Each hip of a toy robot ends in a round cover that hides the joint and stays fixed to the thigh. The thigh offers a flat seat, 41.6 mm across. Round the lowest quarter the thigh rises up to 4 mm above the seat and is cut back to a round of 43.8 mm; round the rest it lies lower than the seat. On the seat's centre are a 5.7 mm socket, 1 mm deep, and a 2.9 mm hole for a 2.6 × 8 mm tapping screw whose head bears 3.5 mm below the seat; 14 mm to either side of centre is a through slot, 8.2 × 1.4 mm. The hanging forearm passes 20 mm above the seat. Children will pick at the cover and try to twist it, with perhaps 10 N. Two go on a robot, so 200,000 are needed a year.

With one central screw the cover could be twisted loose, so two keys, 8 × 1.2 mm, drop 2 mm into the thigh's slots and take the twist at 14 mm radius.

The cap is 43.4 mm across, 0.2 mm clear of the thigh where that rises beside it. Round the rest the rim overhangs the seat by 0.9 mm, and a fingernail can catch under it, so the screw must hold the cap. Prying there with 10 N pulls on the screw with 10 × (21.7 + 20.8) / 20.8 = 20 N; even 3 mm of full thread in ABS, π × 2.6 × 3 = 24.5 mm² at a cautious 10 MPa, bears 245 N. It stands 7.8 mm high, well under the forearm. A 5.5 mm boss enters the socket by 1 mm and centres it. The screw reaches 4.5 mm above the seat, so it has 5.5 mm of thread in the boss, and the pilot hole runs 1.3 mm further.

It is moulded in ABS with a 2 mm wall. Boss and keys point the way the mould opens. The rim is bevelled, and a shallow ring groove decorates the face. The same piece fits both hips.

The model, in build123d:

```python
"""Hip cap."""

import math
from build123d import *

WALL = 2
RIB = 1.2  # at its tip
DRAFT = 0.7
TALL = 50  # default length, not used here
PILOT_D = 2.1
BOSS_D = 5.5
DRUM_OUT = 17.5
HIP_CAP_R = 21.7
HIP_CAP_OUT = 25.3
CAP_KEY, CAP_KEY_R = (8, RIB), 14  # two keys keep the cap from turning


def outline_at(outline, z, inset):
    """The outline of corners (x, y) or (x, y, radius) at the level z, moved inward by inset."""
    corners = [Vector(*corner[:2]) for corner in outline]
    rounds = [corner[2] if len(corner) > 2 else 0 for corner in outline]
    turn = math.copysign(1, sum(a.cross(b).Z for a, b in zip(corners, corners[1:] + corners[:1])))
    bends = []
    for before, corner, after, radius in zip(corners[-1:] + corners[:-1], corners, corners[1:] + corners[:1], rounds):
        into, out = (corner - before).normalized(), (after - corner).normalized()
        corner += Vector(0, 0, turn).cross(into + out) * inset / (1 + into.dot(out)) + Vector(0, 0, z)
        radius = radius and max(radius - inset * math.copysign(1, turn * into.cross(out).Z), 0.3)
        half = math.radians(into.get_angle(out)) / 2
        leg, bulge = radius * math.tan(half), radius * (1 / math.cos(half) - 1)
        bends.append((corner - into * leg, corner + (out - into).normalized() * bulge, corner + out * leg) if radius else (corner,))
    edges = []
    for bend, following in zip(bends, bends[1:] + bends[:1]):
        if len(bend) > 1:
            edges.append(Edge.make_three_point_arc(*bend))
        edges.append(Edge.make_line(bend[-1], following[0]))
    return Wire(edges)


def prism(outline, start=0, end=TALL, inset=0, draft=DRAFT):
    """A drafted extrusion: the outline holds at start and narrows toward end, or widens if draft is negative."""
    shrink = abs(end - start) * math.tan(math.radians(draft))
    return Solid.make_loft([outline_at(outline, start, inset), outline_at(outline, end, inset + shrink)], ruled=True)


def rectangle(x0, y0, x1, y1, radius=0):
    return [(x0, y0, radius), (x1, y0, radius), (x1, y1, radius), (x0, y1, radius)]


def peg(d, start, end, at=(0, 0), draft=DRAFT):
    """A drafted round: d across at start, narrower toward end, or wider if draft is negative."""
    way = Plane((*at, start), (0, 1, 0), (0, 0, end - start))
    return Solid.make_cone(d / 2, d / 2 - abs(end - start) * math.tan(math.radians(draft)), abs(end - start), way)


def post(d, tip, at=(0, 0), root=TALL):
    return peg(d, tip, root, at, -DRAFT)


def cap_keys(about, grow=0):
    long, wide = (size / 2 + grow for size in CAP_KEY)
    return [rectangle(about[0] - long, y - wide, about[0] + long, y + wide) for y in (about[1] - CAP_KEY_R, about[1] + CAP_KEY_R)]


high = HIP_CAP_OUT - DRUM_OUT
with BuildPart() as cap:
    with BuildSketch(Plane.XZ):
        Polygon((0, high), (11, high), (11.5, high - 0.6), (13, high - 0.6), (13.5, high), (HIP_CAP_R - 2.5, high), (HIP_CAP_R - 0.2, high - 1.8),
                (HIP_CAP_R, 0), (HIP_CAP_R - WALL, 0), (HIP_CAP_R - WALL - 0.2, high - 2.8), (HIP_CAP_R - 3.2, high - WALL), (0, high - WALL), align=None)
    revolve(axis=Axis.Z)
    add(post(BOSS_D, -1, root=high - 1) - peg(PILOT_D, -1, high - WALL, draft=0.55))
    add([prism(key, -WALL, high - 1, draft=-DRAFT) for key in cap_keys((0, 0))])

result = cap.part
```
